- One of two equal posts that carry a free pendulum's cross shaft on a teaching robot. 200 a year.
- Datum: shaft axis at the post's outer face; depths run inward.
- Bearing: 13 mm outside, 5 mm wide, its outer side 0.5 mm deep. The 10 mm shaft runs on inward from it.
- Deck: 45 mm below the axis. Pegs 4 mm across, 3 high, at ±15.5 sideways, 13 deep; M3 screws at ±15.5, 5.5 deep, standing 6 mm up.
- On one post, an angle sensor hangs on a 6.4 mm square peg centred 15 mm below the axis, reaching 17 mm deep. An M2 thread in its lower flat, 12 deep, draws it down. The sensor must be centred on the bearing.
- The sensor's lead, with a plug about 12 x 5 mm, passes through below.
- Worst load at the bearing: 71 N up with 35 N sideways.
- Head fixings leave 52 mm of width; the head's roof joint is 30 mm above the axis.

The sensor's centring decides how this is made. A printed hole isn't true enough, so I print the post in PLA and then machine the bearing's seat and the peg's seat in one set-up. Their distance then doesn't depend on the print. Sideways, the screw doesn't help, as it only draws the peg down. In a centred seat with 0.1 mm a side, a skewed peg puts the sensor, 28 mm out from the post, up to 0.1 + 28 x 0.2 / 17 = 0.4 mm off the axis. So the peg's seat lies 0.1 mm to one side, and one wall stands 3.2 mm from the axis. A push on the sensor would swing the peg's inner end off that wall. Instead, a strip of brass shim, 3 mm wide and 17 mm long, goes in on the other side before the screw is tightened, and stays there. It is picked to fill the gap, which is 0.2 mm with a true peg.

The post is an arch of 24 mm radius on two legs, 17 mm wide with 14 mm between them. The lead and its plug pass through that gap, and the M2 screw goes up from it into the peg. The thickness is 22 mm, so the 17 mm peg seat is blind and sets the sensor's distance.

It prints lying on its inner face, so the strands run up the legs. The side load of 35 N, 45 mm up, is 1.6 N m. Over legs 31 mm apart that is about 50 N, and with half the lift some 86 N on one screw, which a 6 mm insert holds.

The bearing is bonded in a 13.05 mm seat against a shoulder; the 11 mm bore behind clears the shaft.

The part in OpenSCAD (millimetres):

```openscad
// Post. The origin is the pivot on the inner face; y is up.

$fn = 96;
eps = 0.01;

SLIP = 0.2;  // gap a side between printed pieces
LEAD_IN = 0.4;
EDGE_BREAK = 0.3;
M2_CLEAR = 2.2;
M3_INSERT_D = 4;
INSERT_HOLE = 8.5;  // depth of the hole for a long insert
DOWEL_D = 4;  // printed locating pegs
DOWEL_H = 3;
PIVOT_H = 45;
POST_R = 24;
POST_Y = 58;
POST_GAP = 14;
POST_T = 22;  // long enough to seat the encoder's peg
POST_SCREW_Y = 52.5;
POST_DOWEL_Y = 45;
LEG_X = (POST_R + POST_GAP / 2) / 2;
SEAT_D = 13.05;
SEAT_DEPTH = 5.5;
POST_BORE = 11;
PEG_W = 6.4;
PEG_R = 1.6;
PEG_DROP = 15;
PEG_PLAY = 0.1;
PEG_SEAT_DEPTH = 17;
PEG_SCREW_Y = 46;
PEG_SCREW_DROP = 23;
KEY_HOLE = 4.4;

inner = POST_Y - POST_T;
leg_w = POST_R - POST_GAP / 2;

// A plain hole down from the origin
module hole(d, depth) {
    translate([0, 0, -depth]) cylinder(d = d, h = depth + eps);
}

// A hole with a lead-in
module bore(d, depth) {
    hole(d, depth);
    translate([0, 0, -LEAD_IN])
        cylinder(r1 = d / 2, r2 = d / 2 + LEAD_IN + eps, h = LEAD_IN + eps);
}

module outline() {
    circle(POST_R);
    for (x = [LEG_X, -LEG_X])
        translate([x - leg_w / 2, -PIVOT_H]) square([leg_w, PIVOT_H]);
}

// A square pocket with round corners and a chamfered mouth
module peg_seat() {
    corner = PEG_W / 2 + PEG_PLAY - PEG_R;
    hull()
        for (x = [-corner, corner], y = [-corner, corner])
            translate([x, y, 0]) hole(2 * PEG_R, PEG_SEAT_DEPTH);
    hull()
        for (x = [-corner, corner], y = [-corner, corner])
            translate([x, y, -EDGE_BREAK])
                cylinder(r1 = PEG_R, r2 = PEG_R + EDGE_BREAK + eps, h = EDGE_BREAK + eps);
}

difference() {
    linear_extrude(POST_T) outline();

    translate([0, 0, -eps]) cylinder(d = POST_BORE, h = POST_T + 2 * eps);
    translate([0, 0, POST_T]) bore(SEAT_D, SEAT_DEPTH);

    // Blind seat for the encoder's peg, and its screw from between the legs. The lower and -x walls place the peg; a shim fills the gap at +x
    translate([PEG_PLAY, PEG_PLAY - PEG_DROP, POST_T]) peg_seat();
    translate([0, -POST_R, PEG_SCREW_Y - inner]) rotate([90, 0, 0]) {
        hole(M2_CLEAR, POST_R - PEG_DROP);
        hole(KEY_HOLE, POST_R - PEG_SCREW_DROP);
    }

    for (x = [LEG_X, -LEG_X]) {
        translate([x, -PIVOT_H, POST_SCREW_Y - inner]) rotate([90, 0, 0])
            hole(M3_INSERT_D, INSERT_HOLE);
        translate([x, -PIVOT_H, POST_DOWEL_Y - inner]) rotate([90, 0, 0])
            bore(DOWEL_D + 2 * SLIP, DOWEL_H + 1);
    }
}
```
